Six small shafts per vehicle, 120 a year, centre the rotors of thrusters that run flooded in seawater at up to 3,500 rpm. From the rear face of the rotor's aluminium hub, going forward: the hub's 5.00 mm bore is 5.35 long and is pressed on; two plastic bushes of 5.0 mm bore lie at 5.5 to 10.5 and at 28.5 to 33.5; a 6 mm wide collar, held by a set screw, follows at 33.65. Forward thrust and motor torque bypass the shaft, but in reverse the hub pulls 40 N tailward, and the collar must take it to the front bush. That pull may not rest on the press fit; a standard E-clip for a 4 mm groove, 0.7 thick, is to bear on the hub's rear face.

With torque led elsewhere, fit and corrosion decide this part, not strength. I use 316 stainless bar, turned and then ground, since the two fits differ by less than a tenth of a millimetre.

The running length is 4.94 mm, which leaves 0.06 mm in the bushes for water to lubricate them. Only the rear end is 5.025 mm, a press fit of 0.025 mm in the hub. The thinner length passes freely through the hub, and a 0.5 mm taper leads the press seat in.

Directly behind the hub is a groove 4 mm in diameter and 0.75 mm wide for the clip, with 1.45 mm of shaft left beyond it. In reverse, 40 N shears π x 4 x 1.45 = 18 mm², little more than 2 MPa.

The front end runs 1.35 mm past the collar and is chamfered to enter the bushes. Overall length is 43.2 mm.

CAD program (FreeCAD, mm):

```python
"""Shaft, about z: the hub's rear face lies at z = 3, and forward is -z."""

import FreeCAD as App
import Part
from FreeCAD import Vector

TUBE_END = -3.5
ROTOR_BACK = 3
END_PLAY = 0.15
SHAFT_RUN = 4.94
SHAFT_PRESS = 5.025
SHAFT_FRONT = -38
E_GROOVE_D = 4
E_GROOVE_W = 0.75
SHAFT_BACK = 5.2
BUSH_T = 1
ROTOR_BOSS = TUBE_END + BUSH_T + END_PLAY


def section(corners):
    """The half section (r, z) of a round piece."""
    points = [Vector(r, 0, z) for r, z in corners]
    return Part.Face(Part.makePolygon(points + points[:1]))


shaft = section([(0, SHAFT_FRONT), (SHAFT_RUN / 2 - 0.4, SHAFT_FRONT), (SHAFT_RUN / 2, SHAFT_FRONT + 0.4), (SHAFT_RUN / 2, ROTOR_BOSS),
                 (SHAFT_PRESS / 2, ROTOR_BOSS + 0.5), (SHAFT_PRESS / 2, ROTOR_BACK), (E_GROOVE_D / 2, ROTOR_BACK), (E_GROOVE_D / 2, ROTOR_BACK + E_GROOVE_W),
                 (SHAFT_PRESS / 2, ROTOR_BACK + E_GROOVE_W), (SHAFT_PRESS / 2, SHAFT_BACK - 0.3), (SHAFT_PRESS / 2 - 0.3, SHAFT_BACK), (0, SHAFT_BACK)]).revolve(Vector(0, 0, 0), Vector(0, 0, 1), 360)

result = shaft
Part.show(result)
```
